A hydraulic motor drives an auger through a shaft coupling. This part holds the motor off the end plate of the auger's hood, in line with the auger.

- End plate: 12 mm thick, with an 82.8 mm bore and two M12 threads, 106.4 mm apart. A slot 56 mm wide runs from the bore to the plate's lower edge; the end of the auger's shaft goes in through it.
- Motor: SAE A flange, 14 mm thick, with an 82.55 mm pilot 3 mm long, two 13.5 mm holes 106.4 mm apart, and a shaft 45 mm long. Two M12 × 80 screws are to hold it.
- The auger's shaft ends 6 mm outside the plate. The shaft ends need 3 mm between them.
- The auger's bearing is bolted up against a block inside the hood, with 2 mm of play each way in the bolt holes.
- The coupling is 65 mm across and takes 0.4 mm of offset.
- Torque: 380 N m at most.
- It sits at the tip of a long boom, where mass is costly.
- Concrete splashes and pressure washing.
- 60 a year.

Length first: 45 mm of motor shaft, 3 mm of gap and 6 mm of auger shaft make 54 mm. Flange and spacer then take 68 mm of each screw, which leaves 12 mm, the plate's full thickness.

Turning centres the motor on the plate's bore. An 82.6 mm spigot, 8 mm long, enters the plate, and an 82.6 mm recess takes the motor's pilot. The play in these two fits puts the motor 0.16 mm off at most, which the coupling absorbs: 0.025 mm in the recess, and 0.136 mm in the bore, where the spigot sinks a little into the slot. The auger's bearing can sit 2 mm off, which it can't: the bearing must be set within 0.2 mm of the bore's centre before its bolts are tightened. Shims over its foot set its height; the block must be made 2 mm shorter, as it now leaves no room for them.

The bore is 72 mm, 3.5 mm clear of the coupling all round. The outside is 132 mm, which leaves 6 mm of wall beyond the screw holes. The torque loads each screw with 380 / 0.1064 = 3.6 kN.

In 6061-T6 the ring weighs about 1.4 kg; steel would weigh 4 kg. It is powder-coated, with the fits masked. Cement water eats bare aluminium, so the fits are assembled with waterproof grease, which also fills the 5 mm of recess that the pilot leaves empty. In the plate's slot a strip of the spigot lies open, and washing takes the grease off it: this strip is left unmasked, so that it is coated, and is fitted downward. Slurry can also get in round the coupling; it must be washed out from inside the hood before it sets.

The model, in FreeCAD:

```python
"""Motor spacer."""

import FreeCAD as App
import Part
from FreeCAD import Vector

MOTOR_SPACER = 54
SAE_A_BOLT = 53.2
PILOT_D = 82.8


def rod(d, start, end):
    way = Vector(*end) - Vector(*start)
    return Part.makeCylinder(d / 2, way.Length, Vector(*start), way)


def turned(*profile):
    """A body of revolution about z through (diameter, z) or (diameter, z, chamfer)."""
    corners, points = [Vector(p[0] / 2, 0, p[1]) for p in profile], []
    for k, (corner, given) in enumerate(zip(corners, profile)):
        ends = (corners[k - 1], corners[(k + 1) % len(corners)])
        points += [corner + (end - corner).normalize() * given[2] for end in ends] if len(given) == 3 else [corner]
    face = Part.Face(Part.makePolygon(points + points[:1]))
    return face.revolve(Vector(0, 0, 0), Vector(0, 0, 1), 360)


part = turned((72, -8, 0.5), (PILOT_D - 0.2, -8, 1), (PILOT_D - 0.2, 0), (132, 0, 1), (132, MOTOR_SPACER, 1), (82.6, MOTOR_SPACER, 1), (82.6, MOTOR_SPACER - 8), (72, MOTOR_SPACER - 8))  # SAE A pilot
for y in (-SAE_A_BOLT, SAE_A_BOLT):
    part = part.cut(rod(13.5, (0, y, 0), (0, y, MOTOR_SPACER)))

result = part
Part.show(result)
```
